Design the floor and side walls of a tracked washing robot's body; 200 a year, outdoors in spray. End walls close it to 630 long, and a 630 x 276 deck seats on its rim at z 164. x runs forward from the middle, z up from the glass; the underside stays above z 25.

Each side:
- gearbox at x 237, z 75: spigot 55, four M6 on a 65 circle at 45 degrees, body reaching 40 below its axis; it must centre itself on its shaft
- track frame: M6 at x -167, -17, 133, z 74; M5 at -268, 88
- handle, 210 N: M5 at -10 and 78, z 153
- glands M12 at ±275, z 146; clip M4 at -55, 137

Left only, z 144: vent M12 at -205, aerial M6 at -95.

Rim: M5 at x ±193, ±271, y ±127.

Floor, flush press-in studs: M4 at (66, ±34), (174, ±34), (245, ±54), (54, ±51), (206, ±51), (-22, ±100); M5 at (-192, ±89.8).

One sheet of 3 mm 5052, laser cut and folded, gives floor, walls and rim without a long seam to leak. It is 624 long, which leaves 3 mm at each end for the end walls. The underside lies at 31, so the floor's top at 34 clears the gearbox by 1 mm.

The rim is a lip 22 wide turned inward, and its M5 fixings sit on its middle line. They and the handles get holes for clinch nuts, since 3 mm is thin for a thread.

The gearbox opening is 56 across, 0.5 free all round, so the gearbox can find its shaft before it is bolted. Separate bolt holes would leave webs of only 1.2 mm, so they run into the opening as notches. Holes for the track screws are close, 6.4 for M6, to suit sealing washers. Holes near the bends are drilled after folding, so they stay round.

The model, in build123d:

```python
"""Tub. Floor and side walls, with lips for the deck. The origin lies on the glass under the robot's middle, 31 below the tub; x runs forward, y left, z up."""

import math
from build123d import *

SIDES = (-1, 1)  # right, left
UP = (0, 0, 1)
FORE = (1, 0, 0)
LEFT = (0, 1, 0)
CLEAR = {3: 3.4, 4: 4.5, 5: 5.5, 6: 6.6}
CLINCH_HOLE = {4: 5.4, 5: 6.4}
SEALED_HOLE = {4: 4.3, 5: 5.3, 6: 6.4}
TUB_L, TUB_W, TUB_T, TUB_LIP = 630, 276, 3, 22
TUB_Z = 31  # underside
DECK_Z, DECK_T = 170, 3
DECK_GAP = 3
TUB_TOP = DECK_Z - DECK_T - DECK_GAP
WALL_X, WALL_Y = TUB_L / 2, TUB_W / 2
COVER_X = 232
COVER_SCREW_DX = 39
COVER_SCREW_Y = 127
COVER_SCREW_XS = [end * COVER_X + way * COVER_SCREW_DX for end in SIDES for way in SIDES]
COVER_SCREWS = [(x, side * COVER_SCREW_Y) for x in COVER_SCREW_XS for side in SIDES]
EDGE_GLAND_X = 275
EDGE_GLAND_Z = 146
HANDLE_X = 34
HANDLE_SPAN = 88
HANDLE_Z = 153
HANDLE_XS = [HANDLE_X + way * HANDLE_SPAN / 2 for way in SIDES]
BELT_PITCH = 10
BELT_BACK = 1
TREAD_T = 4
WHEEL_TEETH = 44
WHEEL_R = WHEEL_TEETH * BELT_PITCH / (2 * math.pi)
PITCH_Z = TREAD_T + BELT_BACK
DRIVE_X, DRIVE_Z = 237, PITCH_Z + WHEEL_R
SPACER_XS = (-167, -17, 133)
SPACER_Z = 74
PLATE_SCREW = (-268, 88)
GEARBOX_SPIGOT_D = 55
GEARBOX_PCD = 65
GEARBOX_FLOAT = 0.5  # its spigot is free in the tub's wall, so that it centres on the drive shaft
MOTOR_LEAD_X = 120
PACK_X = -192
PACK_POST_Y = 89.8
PANEL_X = -40
PANEL_STUDS = [(PANEL_X + 18, side * 100) for side in SIDES]
DRIVER_STUD = 54
DRIVERS = [(MOTOR_LEAD_X, -34, 180), (MOTOR_LEAD_X, 34, 0), (245, 0, -90)]  # x, y and turn: right, left, brush
DRIVER_STUDS = [(x + way * DRIVER_STUD * round(math.cos(math.radians(turn))), y + way * DRIVER_STUD * round(math.sin(math.radians(turn)))) for x, y, turn in DRIVERS for way in SIDES]
DAIS_X = 130
DAIS_POSTS = [(DAIS_X + a * 76, b * 51) for a in SIDES for b in SIDES]
WALL_CLIP_X = -55
WALL_CLIP_Z = 137
VENT_X, AERIAL_X, FITTING_Z = -205, -95, 144  # on the left wall


def at(x, y, z, up=UP, ahead=None):
    """A place whose z axis points along up."""
    return Plane((x, y, z), x_dir=ahead or (FORE if abs(up[0]) < 0.5 else LEFT), z_dir=up).location


def out(side, x, y, z):
    """A place on the right (-1) or left (1) side whose z axis points outboard."""
    return at(x, side * y, z, (0, side, 0))


def outline(corners, plane=Plane.XY):
    """A polygon through corners (x, y, radius)."""
    with BuildSketch(plane) as sketch:
        Polygon(*[c[:2] for c in corners], align=None)
        for x, y, radius in corners:
            if radius:
                fillet(sketch.vertices().sort_by_distance((x, y, 0))[0], radius)
    return sketch.sketch


def folded(points, t, plane, radii=None):
    """The section of a bent sheet. The metal lies to the left of the points; bends have an inside radius of t unless radii are given."""
    face = [Vector(*p) for p in points]
    ways = [(b - a).normalized() for a, b in zip(face, face[1:])]
    near, far = [(*points[0], 0)], [(face[0].X - ways[0].Y * t, face[0].Y + ways[0].X * t, 0)]
    for p, a, b, r in zip(face[1:], ways, ways[1:], radii or [t] * len(points)):
        left, shift = a.cross(b).Z > 0, (a + b) * (t / (1 + a.dot(b)))
        near.append((p.X, p.Y, r + t if left else r))
        far.append((p.X - shift.Y, p.Y + shift.X, r if left else r + t))
    ends = [(*points[-1], 0), (face[-1].X - ways[-1].Y * t, face[-1].Y + ways[-1].X * t, 0)]
    return outline(near + ends + far[::-1], plane)


both = lambda spots: [out(side, x, WALL_Y, z) for side in SIDES for x, z in spots]
floor = lambda spots: [(x, y, TUB_Z) for x, y in spots]
holes = [
    (SEALED_HOLE[6], both([(x, SPACER_Z) for x in SPACER_XS])),
    (SEALED_HOLE[5], both([PLATE_SCREW])),
    (CLINCH_HOLE[5], both([(x, HANDLE_Z) for x in HANDLE_XS]) + [(x, y, TUB_TOP) for x, y in COVER_SCREWS]),
    (SEALED_HOLE[4], both([(WALL_CLIP_X, WALL_CLIP_Z)])),
    (12.3, [out(1, VENT_X, WALL_Y, FITTING_Z)] + both([(end * EDGE_GLAND_X, EDGE_GLAND_Z) for end in SIDES])),
    (CLEAR[6], [out(1, AERIAL_X, WALL_Y, FITTING_Z)]),
    (4, floor(DRIVER_STUDS + DAIS_POSTS + PANEL_STUDS)),
    (5, floor([(PACK_X, side * PACK_POST_Y) for side in SIDES]))]
half = [(WALL_Y, TUB_Z), (WALL_Y, TUB_TOP), (WALL_Y - TUB_LIP, TUB_TOP)]
with BuildPart() as tub:
    extrude(folded([(-y, z) for y, z in half[::-1]] + half, TUB_T, Plane.YZ), WALL_X - TUB_T, both=True)
    for d, places in holes:
        with Locations(*places):
            Hole(d / 2, TUB_T)
    with BuildSketch(Plane.XZ):  # seats for the gearboxes, notched for their bolts
        with Locations((DRIVE_X, DRIVE_Z)):
            Circle(GEARBOX_SPIGOT_D / 2 + GEARBOX_FLOAT)
            for turn in (-45, 45):
                SlotCenterToCenter(GEARBOX_PCD, CLEAR[6], rotation=turn)
    extrude(amount=WALL_Y, both=True, mode=Mode.SUBTRACT)

result = tub.part
```
